Enclose the electronics under a drone's lower deck, to IP43. Datum: centre of the deck's underside; y aft, depths downward. Four M3 pillars end 80 mm down at (±47, ±40). Screw heads, 5.5 mm wide and 3 mm high, stand under the deck at (±68, ±52) and (±75, ±24). The computer is 79 × 100 mm and needs 30 mm each side for plugs. Its 40 mm fan, at (0, −12), ends 78 mm down and draws air through a 36 × 6 mm foam disc, changed from below; the disc's cover has an M3 screw 27 mm to −x and a 12 mm wide tongue opposite. Four legs bolt on 90.5 mm down, with M3 at (±57.6, ±29.7) and (±54.7, ±21.2); each brings 180 N from a foot at (±68, ±60). A memory card faces −x at (−68.5, 26), 49 mm down; the door over it, 32 × 48 mm, hooks behind the wall at its top and has an M3 screw at y = 26, 69.5 mm down. A 4 mm tether runs down the rear wall. 50 a year.

The plugs set the width: 146 mm outside leaves 32 mm on each side of the computer. One sintered PA12 shell, 136 mm long with 1.5 mm walls, includes ribs, hoods and clips that would otherwise be separate pieces.

Landing loads are kept off the 2 mm floor. Ribs 10.5 mm high run in from the legs to the pillars' ends and across to the walls, so every main screw clamps solid nylon.

A collar grips the foam disc and leads its air to within 1 mm of the fan. A three-bar spider keeps the foam out of the blades. Air leaves at the rear through 0.7 mm slits, too narrow for a 1 mm wire, under two hoods that open downward. Slits of the same width drain the floor.

Closed cups in the rim fit over the deck's screw heads and place the pod. The card's opening has a trough behind its sill, which catches a dropped card. Two clips hold the tether.

The model, in CadQuery:

```python
"""Pod. z = 0 is its underside, 90.5 mm below the deck's, and z runs up; UNDER, POD_Z, CLIP_Z and the like are heights above the ground."""

from math import cos, radians, sin
import cadquery as cq

UNDER = 128.5
M3_CLEAR = 3.2
INSERT_D = 4
BODY_POSTS = [(68, 52), (75, 24), (35, 59)]
PLAY = 0.25
TRAY_T = 1.5
FOOT_X = 68
FOOT_Y = 60
POD_W, POD_L, POD_Z, POD_CORNER, POD_ROUND, POD_WALL, POD_FLOOR = 146, 136, 38, 26, 14, 1.5, 2
PILLAR, PILLAR_L, LEG_RIB, CROSS_RIB = (47, 40), 80, 10, 6
RIB_H = UNDER - POD_Z - PILLAR_L
DOOR_AT = (26, 77)
DOOR_SCREW = (0, -18)
DOOR_WAY = ((0, 5), (24, 28))
CARD_TROUGH = (9, 10)
CLIP_Z, CLIP_GAP = (62, 84), 3.2  # the tether's clips on the rear wall
SLIT, GRILLE, GRILLE_PITCH, GRILLE_ROWS, HOOD, HOOD_AT, HOOD_T = 0.7, 16, 1.7, 14, (38, 10, 36), (26, 88), 1.2  # the air outlets; no slit passes a 1 mm wire
POD_DRAINS, POD_DRAIN_L = [(25, 49), (25, -49), (32, 0), (56, 0)], 6  # in each bay between the ribs
LEG_ANGLE = 19
LEG_SCREWS = (32, 41)
SLEEVED_D = 4
FAN_Y = -12
FAN_H = 10
FILTER_D = 36
FILTER_T = 6
COVER_D, COVER_T, COVER_SCREW, COVER_TONGUE = 42, 2, (-27, 0), (3, 12)  # under the filter
BOARD_T = 1.6
STACK_GAP = 25
COMPUTER = (79, 100, 14)
COMPUTER_LEG = 8
SINK_H = 18
TRAY_Z = UNDER - TRAY_T
POWER_Z = TRAY_Z - STACK_GAP - BOARD_T
SINK_Z = POWER_Z - COMPUTER_LEG - COMPUTER[2] - SINK_H
AHEAD = (0, -1, 0)
SIDES = (1, -1)
QUARTERS = [(1, -1), (-1, -1), (1, 1), (-1, 1)]  # front left, front right, rear left, rear right


def both(*points):
    return [(s * x, y) for x, y in points for s in SIDES]


def four(*points):
    return [(sx * x, sy * y) for x, y in points for sx, sy in QUARTERS]


def leg_point(sx, sy, u):
    """A point in a leg's middle plane, u in from its foot toward the pod."""
    return (sx * (FOOT_X - u * sin(radians(LEG_ANGLE))), sy * (FOOT_Y - u * cos(radians(LEG_ANGLE))))


LEG_HOLES = [leg_point(sx, sy, u) for sx, sy in QUARTERS for u in LEG_SCREWS]


def vent_hood():
    """It stands over a grille in the pod's rear wall and opens downward, so that spray can't reach the slits"""
    width, depth, height = HOOD

    def block(wall):
        return (
            cq.Workplane("YZ")
            .polyline([(0, 0), (depth - wall, 0), (depth - wall, height - depth - wall / 2), (0, height - 1.5 * wall)])
            .close()
            .extrude(width / 2 - wall, both=True)
        )

    return block(0).cut(block(HOOD_T))


depth, hood = UNDER - POD_Z, vent_hood()
door = cq.Plane((-POD_W / 2, DOOR_AT[0], DOOR_AT[1] - POD_Z), AHEAD, (-1, 0, 0))
hoods, cover_screw = [(s * HOOD_AT[0], POD_L / 2, HOOD_AT[1] - POD_Z) for s in SIDES], (COVER_SCREW[0], FAN_Y + COVER_SCREW[1])

# ribs lead a landing from the legs into the pillars and the walls
ribs = cq.Workplane().pushPoints([(0, PILLAR[1]), (0, -PILLAR[1])]).rect(POD_W, CROSS_RIB).extrude(RIB_H)
rib_l = FOOT_Y / cos(radians(LEG_ANGLE))
for sx, sy in QUARTERS:
    ribs = ribs.union(
        cq.Workplane()
        .pushPoints([leg_point(sx, sy, rib_l / 2)])
        .slot2D(rib_l + LEG_RIB, LEG_RIB, sx * sy * (90 - LEG_ANGLE))
        .extrude(RIB_H)
    )
ribs = ribs.union(cq.Workplane().pushPoints(four(PILLAR)).circle(6).extrude(RIB_H))
ribs = ribs.union(cq.Workplane().pushPoints([cover_screw]).circle(4.5).extrude(RIB_H))

room = (
    cq.Workplane(origin=(0, 0, POD_FLOOR))
    .rect(POD_W - 2 * POD_WALL, POD_L - 2 * POD_WALL)
    .extrude(depth)
    .edges("|Z")
    .fillet(POD_CORNER - POD_WALL)
    .faces("<Z")
    .edges()
    .fillet(POD_ROUND - POD_FLOOR)
    .cut(ribs)
)

pod = (
    cq.Workplane()
    .rect(POD_W, POD_L)
    .extrude(depth)
    .edges("|Z")
    .fillet(POD_CORNER)
    .faces("<Z")
    .edges()
    .fillet(POD_ROUND)
    .cut(room)
)

# a collar, open below, grips the filter and leads its air to the fan
fan = cq.Workplane(origin=(0, FAN_Y, 0))
pod = pod.union(fan.circle(FILTER_D / 2 + 1.2).extrude(SINK_Z - FAN_H - 1 - POD_Z))
pod = pod.cut(cq.Workplane(origin=(0, FAN_Y, 0)).circle(FILTER_D / 2 - 0.2).extrude(depth))

# a spider keeps it out of the fan
for angle in (0, 60, 120):
    pod = pod.union(
        cq.Workplane()
        .box(FILTER_D + 1, POD_WALL, POD_FLOOR, centered=(True, True, False))
        .rotate((0, 0, 0), (0, 0, 1), angle)
        .translate((0, FAN_Y, FILTER_T))
    )

# a pocket for the cover's tongue
pod = pod.union(
    cq.Workplane(origin=(COVER_D / 2 + 0.5, FAN_Y, -2 * COVER_T))
    .box(COVER_TONGUE[0] + 2, COVER_TONGUE[1] + 4, 2 * COVER_T, centered=(False, True, False))
)
pod = pod.cut(
    cq.Workplane(origin=(COVER_D / 2 + 0.5, FAN_Y, -COVER_T - PLAY))
    .box(COVER_TONGUE[0], COVER_TONGUE[1] + 2 * PLAY, COVER_T + PLAY, centered=(False, True, False))
)
pod = pod.cut(cq.Workplane().pushPoints([cover_screw]).circle(INSERT_D / 2).extrude(RIB_H - POD_WALL))

pod = pod.cut(cq.Workplane().pushPoints(four(PILLAR) + LEG_HOLES).circle(M3_CLEAR / 2).extrude(RIB_H))
pod = pod.cut(cq.Workplane().pushPoints(both(*POD_DRAINS)).rect(POD_DRAIN_L, SLIT).extrude(RIB_H))

for x, y, z in hoods:
    pod = pod.cut(
        cq.Workplane("XZ", origin=(x, y, z + HOOD[2] / 2 + 1.5))
        .rarray(GRILLE + POD_WALL, GRILLE_PITCH, 2, GRILLE_ROWS)
        .rect(GRILLE, SLIT)
        .extrude(POD_WALL)
    )
    pod = pod.union(hood.translate((x, y, z)))

clip_r, clip_y = (SLEEVED_D + 3.2) / 2, SLEEVED_D / 2 + 0.2
clip = (
    cq.Workplane()
    .moveTo(-clip_r, -1)
    .lineTo(clip_r, -1)
    .lineTo(clip_r, clip_y)
    .threePointArc((0, clip_y + clip_r), (-clip_r, clip_y))
    .close()
    .extrude(3, both=True)
)
clip = clip.cut(cq.Workplane(origin=(0, clip_y, 0)).circle(SLEEVED_D / 2 + 0.1).extrude(3, both=True))
clip = clip.cut(
    cq.Workplane(origin=(0, clip_y, 0))
    .polyline([(CLIP_GAP / 2, 0), (CLIP_GAP / 2, 2), (CLIP_GAP, 4), (-CLIP_GAP, 4), (-CLIP_GAP / 2, 2), (-CLIP_GAP / 2, 0)])
    .close()
    .extrude(3, both=True)
)
for z in CLIP_Z:
    pod = pod.union(clip.translate((0, POD_L / 2, z - POD_Z)))

# a trough behind the sill catches a dropped card
pod = pod.union(
    cq.Workplane(door)
    .center(0, DOOR_WAY[0][1] - DOOR_WAY[1][1] / 2 - POD_WALL)
    .rect(DOOR_WAY[1][0] + 2 * POD_WALL, CARD_TROUGH[0], centered=(True, False))
    .extrude(-CARD_TROUGH[1])
)
pod = pod.cut(
    cq.Workplane(door)
    .center(*DOOR_WAY[0])
    .rect(*DOOR_WAY[1])
    .extrude(POD_WALL - CARD_TROUGH[1])
    .edges("|X")
    .fillet(3)
)
pod = pod.union(cq.Workplane(door).center(*DOOR_SCREW).circle(4.5).extrude(-8))
pod = pod.cut(cq.Workplane(door).center(*DOOR_SCREW).circle(INSERT_D / 2).extrude(-8))

# closed cups in the rim key on these screw heads
cups = four(*BODY_POSTS[:2])
pod = pod.union(cq.Workplane(origin=(0, 0, depth)).pushPoints(cups).circle(4.6).extrude(-4.8))
pod = pod.cut(cq.Workplane(origin=(0, 0, depth)).pushPoints(cups).circle(3.2).extrude(-3.4))

result = pod
```
